- Job: closes the rear tube of a powered prosthetic hand and joins it to the wearer's socket.
- Wearer's socket: flat face, four M3 screws on a 36 mm circle at 45, 135, 225 and 315°.
- Tube: 42 mm bore, 45 mm outside. Three 2.7 mm holes pass its wall 3 mm from its end, at 30, 150 and 270°. A loose sleeve round it, 48.6 mm outside, must be kept from sliding off.
- On the axis, facing the wearer: a panel connector with an M8 x 0.5 body 6 mm long and an 11 mm flange, 4 mm thick, which stands out toward the wearer. Its leads coil behind it, about 22 mm across.
- Other wires cross the tube 6.1 mm inside its end.
- Load: 200 N across the hand, 176 mm from the socket's face, from any side.
- Worn against sweat. 40 a year.

The load bends this joint with 200 N × 0.176 m = 35 N m. The piece is round, so I turn it from 6061-T6 and anodise it against sweat.

A 3 mm flange, 48.6 mm across, covers the ends of tube and sleeve. Behind it a 6 mm spigot fits the 42 mm bore with 0.03 mm play and stops short of the wires. Three radial M2.5 threads in the spigot meet the tube's holes. The worst-placed screw carries about 700 N, or 205 MPa on its 3.4 mm². That is shear, so the screws must be stainless A2-70, which yields at about 260 MPa; common 4.8 steel yields at about 197.

The four M3 threads run 5.5 mm deep, through the flange into the spigot's wall; the worst takes about 500 N. A 32 mm recess gives the leads room to coil and leaves 0.5 mm beside those threads. The 3 mm floor takes six turns of the connector's thread. The connector's flange stands 4 mm out of the face, so the wearer's socket needs a hole of at least 12 mm in its middle, or wider if the plug is. Spigot, recess and that thread are cut in one holding.

The part in build123d (millimetres):

```python
"""Socket adapter. Bolts to the wearer's socket; the supply socket is screwed into its middle.

X is the tube's axis and points to the hand. The face on the wearer's socket lies at X = -110, the tube's end at -107.
"""

import math
from collections import namedtuple
from build123d import *

Bore = namedtuple("Bore", "at along d depth thread thread_depth sink", defaults=(0, 0, 0))
CORE = {2: 1.6, 2.5: 2.05, 3: 2.5}  # tap drills
RUNNING = 0.03


def tapped(at, along, size, length, run_out=1.2, sink=0):
    return Bore(at, along, CORE[size], length + run_out, size, length, sink)


def around(x, radius, angle):
    """A point round the X axis; the angle runs from +Y to +Z."""
    return (x, radius * math.cos(math.radians(angle)), radius * math.sin(math.radians(angle)))


def inward(angle):
    return around(0, -1, angle)


REAR_BORE = 42
REAR_END = -107
ADAPTER_SCREW_X, ADAPTER_SCREW_ANGLES, ADAPTER_END = -104, (30, 150, 270), -110
SLEEVE_OD = 48.6  # the forearm shell
ADAPTER_STEPS = [(ADAPTER_END, REAR_END, SLEEVE_OD), (REAR_END, -101, REAR_BORE - RUNNING)]
ADAPTER_BORES = [(ADAPTER_END, REAR_END, 8), (REAR_END, -101, 32)]
SOCKET_CIRCLE = 36  # four M3 for the wearer's socket
ADAPTER_HOLES = [*(tapped(around(ADAPTER_SCREW_X, REAR_BORE / 2, a), inward(a), 2.5, 6, 0.8) for a in ADAPTER_SCREW_ANGLES), *(tapped(around(ADAPTER_END, SOCKET_CIRCLE / 2, a), (1, 0, 0), 3, 5.5) for a in (45, 135, 225, 315))]


def contour(steps, edge, inside=False):
    """Points (along, radius) of stepped diameters, with the corners that stand out broken by edge."""
    way, points = -1 if inside else 1, []
    for k, (start, end, d) in enumerate(steps):
        for at, inboard, other in ((start, 1, k - 1), (end, -1, k + 1)):
            rise = way * (d - steps[other][2]) / 2 if 0 <= other < len(steps) else 9
            c = min(edge, 0.6 * rise, (end - start) / 3)
            points += [(at, d / 2 - way * c), (at + inboard * c, d / 2)][::inboard] if c > 0 else [(at, d / 2)]
    return points


def turned_outline(steps, bores=(), edge=0.3):
    """The half section of a turned piece, as points (along, radius)."""
    inner = contour(bores, edge, inside=True) if bores else [(steps[0][0], 0)]
    if not bores or bores[-1][1] < steps[-1][1]:
        inner = (inner[:-2] + [(bores[-1][1], bores[-1][2] / 2), (bores[-1][1], 0)] if bores else inner) + [(steps[-1][1], 0)]
    return contour(steps, edge) + inner[::-1]


def half_section(points, axis="X"):
    """The face to revolve, through points (along, radius)."""
    return Face(Wire.make_polygon([(a, r, 0) if axis == "X" else (r, 0, a) for a, r in points]))


def drilled(bores):
    """What the drills, taps and countersinks take out. Threads stand at their major diameter."""
    solids = []
    for b in bores:
        mouth = (b.thread or b.d) / 2
        points = [(-0.5, b.sink / 2 + 0.5), (b.sink / 2 - mouth, mouth)] if b.sink else [(-0.5, mouth)]
        points += [(b.thread_depth, mouth), (b.thread_depth, b.d / 2)] if b.thread else []
        points += [(b.depth, b.d / 2), (b.depth + b.d / 2 / math.tan(math.radians(59)), 0), (-0.5, 0)]
        solids.append(Plane(b.at, z_dir=b.along) * Solid.revolve(half_section(points, "Z"), 360, Axis.Z))
    return solids


with BuildPart() as adapter:
    revolve(half_section(turned_outline(ADAPTER_STEPS, ADAPTER_BORES)), Axis.X)
    add(drilled(ADAPTER_HOLES), mode=Mode.SUBTRACT)

result = adapter.part
```
